This skin closes the front and outer side of a satellite's equipment bay. Measure x lengthwise and y rearward from the body's centre, z outward from the spin axis. Seen from the front with this bay at the bottom, x runs to the right.
- Three 8 mm ribs, at x = −280, 66 and 412, carry it. Their outline runs through (y, z) = (−177, 183), (−90, 270), (3, 469), (100, 469).
- It laps the front sheet, which ends at z = 181 with its face at y = −177. M4 threads lie behind at z = 176, x = −390 to 390 every 130 mm, and x = −242 and −182.
- Each rib has M4 threads 24 and 108 mm along the first slope, 60 and 190 mm along the second. The outer ribs have two more, at y = 24 and 72.
- The end walls slant from x = ±445 at z = 183 to x = −292 and 426 at z = 470. There each folds inward and runs 24 mm over this skin's outer side, under the same screws at y = 24 and 72.
- Three 21 g solar strips lie on the outer side. Their leads pass inward at x = −85, 122 and 329, y = 47.
- 75 rpm; two a year.

The loads are small: a strip pulls outward with 0.021 × 62 × 0.47 = 0.6 N, and the skin itself, with its centre of mass 0.34 m out, with about 1 × 62 × 0.34 = 21 N, or some 0.8 N for each of its 25 screws. Mass and fit decide. In 1 mm 5052-H32 the skin weighs about 1 kg; 2 mm would double that for nothing.

I make it in one piece, laser-cut flat and folded three times, so there is no seam along the bay and the folds stiffen it between ribs. The inside bend radius is 2 mm, twice the thickness, which this temper takes without cracking.

The front lip reaches in to z = 168 and so laps the front sheet by 13 mm, with the screws through both. The slanting ends stop 1.2 mm short of the end walls, which takes up folding error. Screw holes are 4.5 mm for M4. Three 8 mm holes, each under a strip, pass the leads with room for a grommet.

CAD program (FreeCAD, mm):

```python
"""Lower shell. It lies below the spin axis, so the brief's outward z is -z here; x and y are the same."""

import FreeCAD as App
import Part
from FreeCAD import Vector
from math import radians, sin, tan

HALF_LENGTH, HALF_DEPTH, HALF_SPAN = 445, 175, 469  # over the frame
FACE_T, SKIN_T, BEND_R, SEAM = 2, 1, 2, 1.2  # gauges
LIP_Z, FLAT_Z, FOOT_Z = 168, 183, 270  # edge of the bay skins, edge of the flat faces, foot of the front shoulder
SHOULDER_DEG, BAY_DEG, SIDE_REAR_Y = 45, 25, 100
TIP_X = {-1: -292, 1: 426}  # where the cut corners meet the sides
TIP_SCREW_Y = (24, 72)
FACE_Y = HALF_DEPTH + FACE_T
FOOT_Y = -FACE_Y + (FOOT_Z - FLAT_Z) * tan(radians(SHOULDER_DEG))
SIDE_Y = FOOT_Y + (HALF_SPAN - FOOT_Z) * tan(radians(BAY_DEG))
SECTION = [(-FACE_Y, LIP_Z), (-FACE_Y, FLAT_Z), (FOOT_Y, FOOT_Z), (SIDE_Y, HALF_SPAN),
           (SIDE_REAR_Y, HALF_SPAN)]  # (y, z) along the inside of a bay's skins
FRONT_LIP, SHOULDER, BAY, SIDE = range(4)  # its facets
RIB_SCREWS = [(SHOULDER, 24), (SHOULDER, 108), (BAY, 60), (BAY, 190)]  # facet, distance along it
LIP_SCREW_X = (-390, -260, -130, 0, 130, 260, 390)
WEB_Z, RIB_X = 176, (-280, 66, 412)
CABLE_WAY = 8
STRIP_X = (-125, 82, 289)
STRIP_AT = 47
MAST_AT = (-212, 14)
DOUBLER_PITCH = 60
CLEAR = {4: 4.5}
SIDES = (-1, 1)


def on_face(end, x, z, y=FACE_Y):
    """On the front (-1) or rear (1) face: the point and the outward direction."""
    return Vector(x, end * y, z), Vector(0, end, 0)


def on_facet(up, facet, x, along, lift=SKIN_T):
    """On the skin of the upper (1) or lower (-1) bay: the point and the outward direction."""
    start, end = (Vector(x, y, up * z) for y, z in SECTION[facet:facet + 2])
    way = (end - start).normalize()
    out = Vector(0, -way.z, way.y) * up
    return start + way * along + out * lift, out


def end_line(side):
    """(x, z) along the inside of an end skin."""
    half = [(side * HALF_LENGTH, FLAT_Z), (TIP_X[side], HALF_SPAN + SKIN_T)]
    return [(x, -z) for x, z in half[::-1]] + half


def tip_screws(up, x, lift):
    return [on_facet(up, SIDE, x, y - SIDE_Y, lift) for y in TIP_SCREW_Y]


def lip_screws(end, up):
    return [on_face(end, x, up * WEB_Z) for x in LIP_SCREW_X]


def doubler_screws(up):
    return [on_face(-1, MAST_AT[0] + side * DOUBLER_PITCH / 2, up * WEB_Z) for side in SIDES]


def shell_screws(up):
    return [on_facet(up, facet, x, along) for x in RIB_X for facet, along in RIB_SCREWS]


def drills(seats, d, reach):
    return [Part.makeCylinder(d / 2, 2 * reach, at + out * reach, out * -1) for at, out in seats]


def beside(line, by):
    """The polyline that runs so far to the left of this one."""
    ways = [(b - a).normalize() for a, b in zip(line, line[1:])]
    lefts = [Vector(0, -w.z, w.y) for w in ways]
    mitres = [(a + b) * (1 / (1 + a.dot(b))) for a, b in zip(lefts[:1] + lefts, lefts + lefts[-1:])]
    return [p + m * by for p, m in zip(line, mitres)]


def rounded(points, radii):
    """A closed face with an arc at each corner that has a radius."""
    arcs = []
    for k, (p, r) in enumerate(zip(points, radii)):
        if not r:
            arcs.append((p, None, p))
            continue
        u = (points[k - 1] - p).normalize()
        v = (points[(k + 1) % len(points)] - p).normalize()
        half = u.getAngle(v) / 2
        middle = p + (u + v).normalize() * (r / sin(half) - r)
        arcs.append((p + u * (r / tan(half)), middle, p + v * (r / tan(half))))
    edges = []
    for (start, middle, end), following in zip(arcs, arcs[1:] + arcs[:1]):
        if middle is not None:
            edges.append(Part.Arc(start, middle, end).toShape())
        edges.append(Part.LineSegment(end, following[0]).toShape())
    return Part.Face(Part.Wire(edges))


def folded(line, t, radius=BEND_R):
    """The section of a sheet that lies to the left of the line (to the right, if t is negative), with its bends."""
    other = beside(line, t)
    line_radii, other_radii = [0] * len(line), [0] * len(line)
    for k in range(1, len(line) - 1):
        turn = (line[k] - line[k - 1]).cross(line[k + 1] - line[k]).x
        inner, outer = (other_radii, line_radii) if turn * t > 0 else (line_radii, other_radii)
        inner[k] = radius
        outer[k] = radius + abs(t)
    return rounded(line + other[::-1], line_radii + other_radii[::-1])


def bay_skin(up, screws, leads):
    """A folded skin, trimmed to the cut corners, with a grommet's hole under each solar strip."""
    line = [Vector(-HALF_LENGTH, y, up * z) for y, z in SECTION]
    skin = folded(line, up * SKIN_T).extrude(Vector(2 * HALF_LENGTH, 0, 0))
    plan = [Vector(x - side * SEAM, -2 * HALF_DEPTH, z) for side in SIDES for x, z in end_line(side)[::side]]
    trim = Part.Face(Part.makePolygon(plan + plan[:1])).extrude(Vector(0, 4 * HALF_DEPTH, 0))
    skin = skin.common(trim)
    return skin.cut(drills(screws, CLEAR[4], 8) + drills(leads, CABLE_WAY, 3)).removeSplitter()


def bay_shell(up):
    screws = lip_screws(-1, up) + doubler_screws(up) + shell_screws(up) + tip_screws(up, RIB_X[0], 0) + tip_screws(up, RIB_X[2], 0)
    leads = [on_facet(up, SIDE, x + 40, STRIP_AT - SIDE_Y) for x in STRIP_X]
    return bay_skin(up, screws, leads)


result = bay_shell(-1)
Part.show(result)
```
